Halfway along each spray boom hang a valve and a spinning spray head. A hollow bracket, split on the vertical plane through the boom, holds both. You have the half that the screws enter; the other half is its mirror image and takes their threads.

x runs along the boom from its fold, y up from its axis.

- Boom: 22 mm tube, with a 5.2 mm cross hole at x = 282.
- Valve: 20 mm neck at (278, -62), its axis 66 degrees from upright, rising outward. A lug on it, 28 x 16 mm, starts 2.9 mm up the neck.
- Head: 26 mm neck at (334, -106), leaning 18 degrees toward the fold. A 34 x 20 mm lug sits 13 to 16 mm up; the head's shoulder is at 10.
- A 4.5 mm cable enters near (259, -21).

Together they weigh about 0.45 kg, at up to 18.2 m/s², and the head twists with 0.3 N m. Neither may rely on friction. Chemicals, vibration. 20,000 a year.

The load is small, 0.45 x 18.2 = 8 N, but vibration never stops, so everything must be held by shape. The half is a thin shell in PA6-GF30, 19 mm deep with walls of about 2.4 mm.

Its lower edges lie square to the two necks. Each edge has a half-round cut-out for its neck, and the lugs rest on the wall from inside, so neither unit can drop out even if the screws relax. Two short posts, one at each end of the head's lug, keep it from turning: 0.3 N m over 29 mm is about 10 N.

Two more posts do the same for the valve. Without them it turns some 15 degrees either way before its lug meets the shell, and only friction holds it until then. They are 4.4 mm thick and stand over the ends of that lug, 11.6 mm to either side of the valve's axis. They end 8.1 mm from the split plane, 0.1 mm off the lug, which leaves the valve about half a degree of play either way.

The end walls grip the boom. A peg moulded in the shell enters the boom's cross hole, so the bracket can neither slide nor swing. The half starts 0.4 mm off the split plane, so the screws close on the tube and not on the other half.

Three bosses take 3.5 mm tapping screws, with heads sunk in 7.8 mm pockets. The rims lean 3.2 degrees where they pass the necks, boom and cable, so the mould shuts there without slides.

The part in CadQuery (millimetres):

```python
"""Inner bracket cap."""

import math
import cadquery as cq

CLAMP_GAP = 0.4  # each half of a clamp stands this far off its tube's axis
BOOM_D = 22
INNER_TILT = 18
INNER_HEAD = (334, -106)
INNER_VALVE = (278, -62, -66)
BRACKET_T = 18
BRACKET_KEY_D = 5.2
INNER_KEY_X = 282
INNER_SCREWS = [(286, -24), (299, -72), (327, -62)]
INSIDE_R, SHUT_OFF = 1.3, 3.2  # mouldings: the radius between two walls, which is half a wall, and the lean of faces along which the mould's steel shuts
Z = cq.Vector(0, 0, 1)


def sin(degrees):
    return math.sin(math.radians(degrees))


def cos(degrees):
    return math.cos(math.radians(degrees))


def tan(degrees):
    return math.tan(math.radians(degrees))


def inset(points, by):
    """The corners of a polygon, counter-clockwise, with every side moved inward."""
    spots, moved = [cq.Vector(p[0], p[1]) for p in points], []
    for k, at in enumerate(spots):
        a = Z.cross((at - spots[k - 1]).normalized())
        b = Z.cross((spots[(k + 1) % len(spots)] - at).normalized())
        corner = at + (a + b) * (by / (1 + a.dot(b)))
        moved.append((corner.x, corner.y))
    return moved


def peg(d, z0, z1, at=(0, 0), draft=0.0):
    """A cylinder of diameter d at z0 that narrows toward z1 by the draft."""
    start, way, high = cq.Vector(at[0], at[1], z0), Z * (1 if z1 > z0 else -1), abs(z1 - z0)
    if draft:
        return cq.Solid.makeCone(d / 2, d / 2 - high * tan(draft), high, start, way)
    return cq.Solid.makeCylinder(d / 2, high, start, way)


def terraced(points, steps):
    """A faceted body over a polygon: steps are (z, inset)."""
    wires = [
        cq.Wire.makePolygon([cq.Vector(x, y, z) for x, y in inset(points, by)], close=True)
        for z, by in steps
    ]
    return cq.Workplane(obj=cq.Solid.makeLoft(wires, True))


def saddle(d, start, end):
    """The upper half of a sleeve that lies in XY, with drafted ends."""
    a, b = cq.Vector(*start), cq.Vector(*end)
    length = (b - a).Length
    plane = cq.Plane(origin=(a + b) * 0.5 + Z * CLAMP_GAP, xDir=b - a, normal=Z)
    return (
        cq.Workplane(plane)
        .rect(length, 2 * d)
        .extrude(d - CLAMP_GAP, taper=1.5)
        .intersect(cq.Workplane(obj=cq.Solid.makeCylinder(d / 2, length, a, b - a)))
    )


HEAD_SPIGOT_D, HEAD_SPIGOT, VALVE_D = 26, (10, 24), 20
HEAD_LUG, VALVE_LUG = (34, 20, 13, 16), (28, 16, 2.9, 5.4)  # length, width, underside and top: they lie on the bracket's wall from inside


def head_point(head, tilt, up, across=0):
    return head[0] - up * sin(tilt) + across * cos(tilt), head[1] + up * cos(tilt) + across * sin(tilt)


def bracket_block(plan):
    return terraced(plan, [(CLAMP_GAP, 0), (12, (12 - CLAMP_GAP) * tan(SHUT_OFF)), (BRACKET_T, 4.5)])


def bracket_half(plan, facet, screws, tube_span, key, head, tilt, valve, lead):
    """Half of a hollow bracket, x along the boom and y up. Its walls and ribs grip the boom, and a peg keys it there; a valve and a head hang in it by their lugs, and two posts over each lug keep them from turning."""
    body = bracket_block(plan)
    room = (
        terraced(plan, [(CLAMP_GAP, 2.4), (10.9, 2.9), (BRACKET_T - 2.3, 6)])
        .edges("not <Z")
        .fillet(INSIDE_R)
    )
    half = body.union(terraced(facet, [(BRACKET_T - 0.2, 0), (BRACKET_T + 1, 2.5)])).cut(room)

    for at in screws:
        half = (
            half.union(cq.Workplane(obj=peg(11.6, BRACKET_T - 1, CLAMP_GAP, at, 0.6)))
            .cut(cq.Workplane(obj=peg(7.8, BRACKET_T, 4, at, 1)))
            .cut(cq.Workplane(obj=peg(3.8, 0, 5, at)))
        )

    for way in (1, -1):
        at = head_point(head, tilt, HEAD_LUG[2] + 2, way * (HEAD_LUG[0] / 2 - 2.4))
        post = cq.Workplane(obj=peg(4.4, BRACKET_T - 1, HEAD_LUG[1] / 2 + 0.1, at, 1))
        half = half.union(post.intersect(body))
    for way in (1, -1):
        at = head_point(valve, valve[2], sum(VALVE_LUG[2:]) / 2, way * (VALVE_LUG[0] / 2 - 2.4))
        post = cq.Workplane(obj=peg(4.4, BRACKET_T - 1, VALVE_LUG[1] / 2 + 0.1, at, 1))
        half = half.union(post.intersect(body))

    return (
        half.cut(saddle(5.6, *lead))
        .cut(saddle(BOOM_D, (tube_span[0], 0), (tube_span[1], 0)))
        .cut(saddle(HEAD_SPIGOT_D, head_point(head, tilt, 0), head_point(head, tilt, HEAD_SPIGOT[0] + 6)))
        .cut(saddle(VALVE_D, head_point(valve, valve[2], -5), head_point(valve, valve[2], 8)))
        .union(cq.Workplane(obj=peg(BRACKET_KEY_D, BRACKET_T - 1, BOOM_D / 2 - 3, (key, 0), 0.6)))
    )


def inner_plan():
    foot = lambda across: head_point(INNER_HEAD, INNER_TILT, HEAD_SPIGOT[0] + 0.2, across)
    edge = lambda along: head_point(INNER_VALVE, INNER_VALVE[2], 0, along)
    return [(253, 17), (253, -17), edge(-40), edge(28), foot(-24), foot(25), (338, -54), (310, -17), (310, 17)]


result = bracket_half(
    inner_plan(),
    [(297, -33), (315, -84), (333, -78), (303, -30)],
    INNER_SCREWS,
    (245, 318),
    INNER_KEY_X,
    INNER_HEAD,
    INNER_TILT,
    INNER_VALVE,
    [(250, -21), (268, -21)],
)
```
